- Swings down on a sheet that lies square to the cylinder and presses it. Origin on the pivot, jaw closed: z forward, x outward.
- Pivot: 6 mm pin along y. Room beside it: y = 0 to 9.55. Toward the cylinder the room ends at a floor, z = -32.5, with R3.2 corners along the side walls.
- Drive: a 6.3 mm roller, y = 4.35 to 9.55, moving on x = 0 from z = -22 (closed) to -9 (open by 62°). Over the first 6 mm the jaw may open only about 2°, and must hold there without drive at a friction of 0.1.
- A block 9 mm in x and 8.5 mm in y moves with the roller, its top 3.4 mm ahead of the roller's axis.
- Tip: screw axis x = 22, y = 0; seat z = 22.4, facing -z; lips 12.9 mm apart; M5 screw.
- Loads: 600 N at the tip, 590 N at the roller.
- It swings in 0.15 s, so weight counts.
- 2,000 a year.

Two things shape this jaw: a cam that locks, and a block that sweeps past its tail.

The slot is 6.5 mm wide. Its first 6 mm slope at about 7.5° to the line through the pivot. That slope pushes back with 0.13 of the roller's force, less than greased friction at slides and roller holds. A knee and an R10 curve then swing the jaw to 62°.

The tail thins to 4.7 mm beside the block. Behind the pivot the thin part rises to z = 3, because the open jaw brings the block's corner to z = 1.3.

The bow-shaped back, the 12.7 mm head and the steps suit investment casting in 42CrMo4. This steel also takes local hardening on the cam, where the roller presses with about 1,200 MPa. A recess 4.7 mm deep and three 5 mm holes, all cast, take weight out of the bow. Pivot bore, tip seat and slot are machined, since they set where a sheet is gripped.

CAD program (CadQuery, mm):

```python
"""Moving flange jaw."""

import math
import cadquery as cq

BREAK = 0.3  # lead-ins and broken edges
M5 = 5
BODY_L = 81
COUNTERSINK = 0.3  # on the radius; the mouth of the M5 thread has twice this
STROKE = 13
PIVOT_D = 6
PIN_PLAY = 0.05
SLOT_W, LOCK_OVERRUN = 6.5, 2
SLOT_PLAY = 0.2  # it lies on the flank that opens the jaw, so that none of the lock is lost to it
SWING_OVERRUN = 1.2  # the curved slot runs on past the stroke, so that the roller never strikes its end
CAM_CLOSED = 22
CAM_OPEN = CAM_CLOSED - STROKE
LOCK_ANGLE, LOCK_L, LOCK_R = 8, 6, 120  # the faint curve keeps the wedge at about 7.5 degrees all along
LOCK_TAKE_UP = 0.1  # the lock lies so far to the closing side, to take up a part of the pins' play on thin sheet
KNEE_FLANK_R, SWING_R = 2.5, 10
KNEE_R = KNEE_FLANK_R + SLOT_W / 2
FLANGE_OPENING = 62
JAW_T, TAIL_T, JAW_PLAY = 9.4, 4.7, 0.1
JAW_IN = JAW_PLAY / 2
JAW_OUT = JAW_IN + JAW_T
TAIL_IN = JAW_OUT - TAIL_T
TAIL_R, TAIL_FRONT, TAIL_BACK = 29.5, 7, 6
TAIL_FRONT_R, TAIL_BACK_R, BLEND_R = 1.5, 5, 3
MOVING_HUB = 8
HUB_BOSS = 4.7
STEP_Z = 3
FLANGE_REACH, FLANGE_GRIP_Z, FLANGE_BACK = 22, 15.8, 14.4
HEAD_W, HEAD_HEEL, HEAD_NOSE, ARM_END = 12.7, 8, 9, 7.5  # from the tip's screw
LIP_AT, LIP_BELOW = 6.5, 6
MOVING_NOSE_R, HEEL_R = 3.5, 1.5
SEAT_PAD, SEAT_RELIEF, CAST_R = 8, 0.3, 0.6
BOW_R, BOW_X = 27.7, 11  # back of the moving flange jaw
BOW_THROAT_R = 9.4
BOW_HOLES, BOW_HOLE_D = [(-4.7, 15), (-0.9, 20.5), (4.6, 24.6)], 5
RECESS_RIM, RECESS_TIP, RECESS_TIP_R, RECESS_ROOT, RECESS_ROOT_R = 2, (5.7, 25), 2.7, (-7.5, 11), 5.3
RECESS_DEPTH = 4.7
MOVING_SEAT = 6.6
FLANGE_TOP = FLANGE_GRIP_Z + FLANGE_BACK


def across(y):
    """The plane at y, for sketches in x and z; it faces -y."""
    return cq.Workplane("XZ", origin=(0, y, 0))


def polar(radius, degrees):
    return cq.Vector(radius * math.cos(math.radians(degrees)), radius * math.sin(math.radians(degrees)))


def heading(v):
    return math.degrees(math.atan2(v.y, v.x))


def nearest(x, y, z):
    return cq.selectors.NearestToPointSelector((x, y, z))


LOCK_AT = cq.Vector(SLOT_PLAY / 2 + LOCK_TAKE_UP, -CAM_CLOSED)


def cam_line(opening):
    """The middle of a jaw's slot, from locked to open: the lock, a knee, and an arc that swings the jaw."""
    start = LOCK_AT - polar(LOCK_OVERRUN, 90 + LOCK_ANGLE)
    lock_end_angle = LOCK_ANGLE - math.degrees(LOCK_L / LOCK_R)
    lock_end = LOCK_AT + polar(LOCK_R, LOCK_ANGLE) - polar(LOCK_R, lock_end_angle)
    knee, end = lock_end - polar(KNEE_R, lock_end_angle), polar(CAM_OPEN, 270 - opening)
    span, centres = (end - knee).Length, KNEE_R + SWING_R
    spread = math.degrees(math.acos((span**2 + centres**2 - SWING_R**2) / (2 * span * centres)))
    outward = polar(1, heading(end - knee) - spread)
    swing = knee + outward * centres
    beyond = swing + polar(SWING_R, heading(end - swing) - math.degrees(SWING_OVERRUN / SWING_R))
    return (
        cq.Workplane("XZ")
        .moveTo(start.x, start.y)
        .lineTo(LOCK_AT.x, LOCK_AT.y)
        .radiusArc(lock_end, LOCK_R)
        .radiusArc(knee + outward * KNEE_R, -KNEE_R)
        .radiusArc(beyond, SWING_R)
    )


def on_tail(x):
    """The point at x on the round end of a jaw's tail."""
    return (x, -math.sqrt(TAIL_R**2 - x**2))


def on_hub(x, hub):
    return (x, -math.sqrt(hub**2 - x**2))


def bow():
    """The moving flange jaw without its head."""
    end, seat = FLANGE_REACH - ARM_END, FLANGE_GRIP_Z + MOVING_SEAT
    throat = cq.Vector(math.sqrt((MOVING_HUB + BOW_THROAT_R) ** 2 - (seat - BOW_THROAT_R) ** 2), seat - BOW_THROAT_R)
    widest = (BOW_X - BOW_R, FLANGE_TOP - BOW_R)
    back, front, neck = on_tail(-TAIL_BACK), on_tail(TAIL_FRONT), on_hub(TAIL_FRONT, MOVING_HUB)
    crown = throat.normalized() * MOVING_HUB
    body = (
        across(JAW_IN)
        .moveTo(throat.x, seat)
        .lineTo(end, seat)
        .lineTo(end, FLANGE_TOP)
        .lineTo(BOW_X, FLANGE_TOP)
        .radiusArc(widest, -BOW_R)
        .tangentArcPoint(back, relative=False)
        .radiusArc(front, -TAIL_R)
        .lineTo(*neck)
        .radiusArc(crown, -MOVING_HUB)
        .radiusArc((throat.x, seat), BOW_THROAT_R)
        .close()
        .extrude(-JAW_T)
    )
    for (x, z), radius in ((back, TAIL_BACK_R), (front, TAIL_FRONT_R), (neck, BLEND_R)):
        body = body.edges(nearest(x, JAW_IN + JAW_T / 2, z)).fillet(radius)
    return body


def bow_recess():
    """The kidney round the three holes: it follows the jaw's back."""
    centre = cq.Vector(BOW_X, FLANGE_TOP - BOW_R)
    tip, root = cq.Vector(*RECESS_TIP), cq.Vector(*RECESS_ROOT)
    rim = [c + (c - centre).normalized() * r for c, r in ((tip, RECESS_TIP_R), (root, RECESS_ROOT_R))]
    throat = [tip + polar(RECESS_TIP_R, -60), root + polar(RECESS_ROOT_R, -12)]
    middle = (
        cq.Workplane("XY")
        .moveTo(rim[0].x, rim[0].y)
        .radiusArc(rim[1], RECESS_RIM - BOW_R)
        .lineTo(throat[1].x, throat[1].y)
        .radiusArc(throat[0], 2 * MOVING_HUB)
        .close()
        .val()
    )
    outline = (
        cq.Sketch()
        .face(middle)
        .push([RECESS_TIP])
        .circle(RECESS_TIP_R)
        .reset()
        .push([RECESS_ROOT])
        .circle(RECESS_ROOT_R)
        .reset()
        .clean()
    )
    return across(JAW_OUT - RECESS_DEPTH).placeSketch(outline).extrude(-JAW_T).faces("<Y").edges().fillet(CAST_R)


def head():
    """A jaw's head: the seat between two reliefs, and the lip at its nose."""
    pad, relief = SEAT_PAD / 2, MOVING_SEAT + SEAT_RELIEF
    nose = FLANGE_REACH + HEAD_NOSE
    return (
        cq.Workplane("XZ", origin=(FLANGE_REACH, 0, FLANGE_GRIP_Z))
        .polyline([
            (-HEAD_HEEL, FLANGE_BACK), (HEAD_NOSE, FLANGE_BACK), (HEAD_NOSE, LIP_BELOW), (LIP_AT, LIP_BELOW), (LIP_AT, relief),
            (pad, relief), (pad, MOVING_SEAT), (-pad, MOVING_SEAT), (-pad, relief), (-HEAD_HEEL, relief),
        ])
        .close()
        .extrude(HEAD_W / 2, both=True)
        .edges(nearest(nose, 0, FLANGE_TOP))
        .fillet(MOVING_NOSE_R)
        .edges(nearest(nose, 0, FLANGE_GRIP_Z + LIP_BELOW))
        .fillet(2 * BREAK)
    )


def heel_corner():
    """What rounds a head's heel, where it overhangs the arm."""
    heel = FLANGE_REACH - HEAD_HEEL
    return (
        across(JAW_IN)
        .moveTo(heel, FLANGE_TOP - HEEL_R)
        .lineTo(heel, FLANGE_TOP)
        .lineTo(heel + HEEL_R, FLANGE_TOP)
        .radiusArc((heel, FLANGE_TOP - HEEL_R), -HEEL_R)
        .close()
        .extrude(HEAD_W)
    )


def thin_zone():
    """Where a jaw has half its thickness, so that its tail passes the block that moves with the roller."""
    step_x = -math.sqrt(HUB_BOSS**2 - STEP_Z**2)
    return (
        across(TAIL_IN)
        .moveTo(-BODY_L, STEP_Z)
        .lineTo(step_x, STEP_Z)
        .threePointArc((-HUB_BOSS, 0), (0, -HUB_BOSS))
        .lineTo(BODY_L, -HUB_BOSS)
        .lineTo(BODY_L, -2 * BODY_L)
        .lineTo(-BODY_L, -2 * BODY_L)
        .close()
        .extrude(JAW_T)
        .edges(nearest(step_x, TAIL_IN - JAW_T / 2, STEP_Z))
        .fillet(TAIL_FRONT_R)
        .faces(">Y")
        .edges()
        .fillet(CAST_R)
    )


blank = bow().cut(thin_zone()).union(head()).cut(heel_corner()).cut(bow_recess())

holes = cq.Workplane("XZ").pushPoints(BOW_HOLES).circle(BOW_HOLE_D / 2).extrude(2 * JAW_T, both=True)
slot = cam_line(FLANGE_OPENING).offset2D(SLOT_W / 2).extrude(2 * JAW_T, both=True)
pivot = cq.Workplane("XZ").circle((PIVOT_D + PIN_PLAY) / 2).extrude(2 * JAW_T, both=True)

jaw = blank.cut(holes).cut(slot).cut(pivot)
for y in (JAW_OUT, JAW_IN):
    jaw = jaw.edges(nearest(0, y, 0)).chamfer(BREAK)

result = jaw.copyWorkplane(cq.Workplane("XY", origin=(FLANGE_REACH, 0, FLANGE_TOP))).cskHole(M5, M5 + 4 * COUNTERSINK, 90)
```
